Two of these connect the pull rod of a 5 mm surgical grasper to its jaws, one on each side of the rod's flat eye.

Datum is the jaw end. There the link is held fast on a pin with a 1.1 mm tenon, whose 1.37 mm shoulder lies against the link's inner face. The tenon may not stand proud on the outer face. At the other end, 4.0 mm away, the link turns freely on a 1.52 mm pin fixed in the rod.

There is 0.85 mm of room between the rod's eye and the cheek that covers the link. When the jaws are shut, the other jaw's tail lies beside the link in the same layer. Its round end, of 1.15 mm radius, is centred 0.79 mm from the datum toward the rod and 2.27 mm off the link's centre line. The link swings between 17 and 39 degrees from the rod's axis, and pulls with up to 225 N, at the wide angle, when the rod's full 350 N closes the jaws on something thick. It works in body fluids and is steamed at 134 C. The yearly need is 6,000.

A flat link 0.8 mm thick leaves 0.05 mm of the room free. I blank it from 420 strip and harden it.

The pull of 225 N meets its smallest section at the jaw end. A 1.05 mm end radius round a 1.1 mm hole leaves about 0.78 mm² after the countersink, so the mean stress is 290 MPa. The hole's edge sees several times that, which is why the steel is hardened. The rod end has a 1.4 mm radius round a 1.55 mm hole, which gives the pin 0.03 mm of play.

These webs are too thin to punch, so both holes are drilled and reamed in a jig before hardening.

The tenon's hole is countersunk to 1.4 mm on the outer face. The tenon spreads into it and finishes flush, clear of the cheek. Round ends let the link swing, and its waist narrows to 1.7 mm. That clears the round end of the other jaw's tail by 0.17 mm, where straight sides would touch it.

CAD program (FreeCAD, mm):

```python
"""Link."""

import FreeCAD as App
import Part
from FreeCAD import Vector
from math import asin, atan2, cos, hypot, sin

LINK_L, LINK_T, LINK_SMALL_R, LINK_BIG_R, LINK_WAIST = 4, 0.8, 1.05, 1.4, (1.5, 3.85, -3)
TAIL_HOLE = 1.4
LINK_TENON = 1.1
LINK_HOLE = 1.55


def tangent(arc0, arc1):
    """The ends of the line that joins two arcs, taken anticlockwise; a hollow arc has a negative radius."""
    (x0, y0, r0), (x1, y1, r1) = arc0, arc1
    way = atan2(y1 - y0, x1 - x0) - asin((r1 - r0) / hypot(x1 - x0, y1 - y0))
    out_x, out_y = sin(way), -cos(way)
    return Vector(x0 + out_x * r0, y0 + out_y * r0, 0), Vector(x1 + out_x * r1, y1 + out_y * r1, 0)


def across(point):
    """The point on the other side of the X axis."""
    return Vector(point.x, -point.y, 0)


x, y, r = LINK_WAIST
small_end, waist_start = tangent((0, 0, LINK_SMALL_R), (x, -y, r))
waist_end, big_start = tangent((x, -y, r), (LINK_L, 0, LINK_BIG_R))

outline = [
    Part.LineSegment(small_end, waist_start),
    Part.Arc(waist_start, Vector(x, -y - r, 0), waist_end),
    Part.LineSegment(waist_end, big_start),
    Part.Arc(big_start, Vector(LINK_L + LINK_BIG_R, 0, 0), across(big_start)),
    Part.LineSegment(across(big_start), across(waist_end)),
    Part.Arc(across(waist_end), Vector(x, y + r, 0), across(waist_start)),
    Part.LineSegment(across(waist_start), across(small_end)),
    Part.Arc(across(small_end), Vector(-LINK_SMALL_R, 0, 0), small_end),
]
wire = Part.Wire([curve.toShape() for curve in outline])
link = Part.Face(wire).extrude(Vector(0, 0, LINK_T))

# 90 degree countersink: as deep as it is wide
sink = (TAIL_HOLE - LINK_TENON) / 2
link = link.cut(Part.makeCylinder(LINK_TENON / 2, LINK_T))
link = link.cut(Part.makeCone(LINK_TENON / 2, TAIL_HOLE / 2, sink, Vector(0, 0, LINK_T - sink)))
link = link.cut(Part.makeCylinder(LINK_HOLE / 2, LINK_T, Vector(LINK_L, 0, 0)))

result = link
Part.show(result)
```
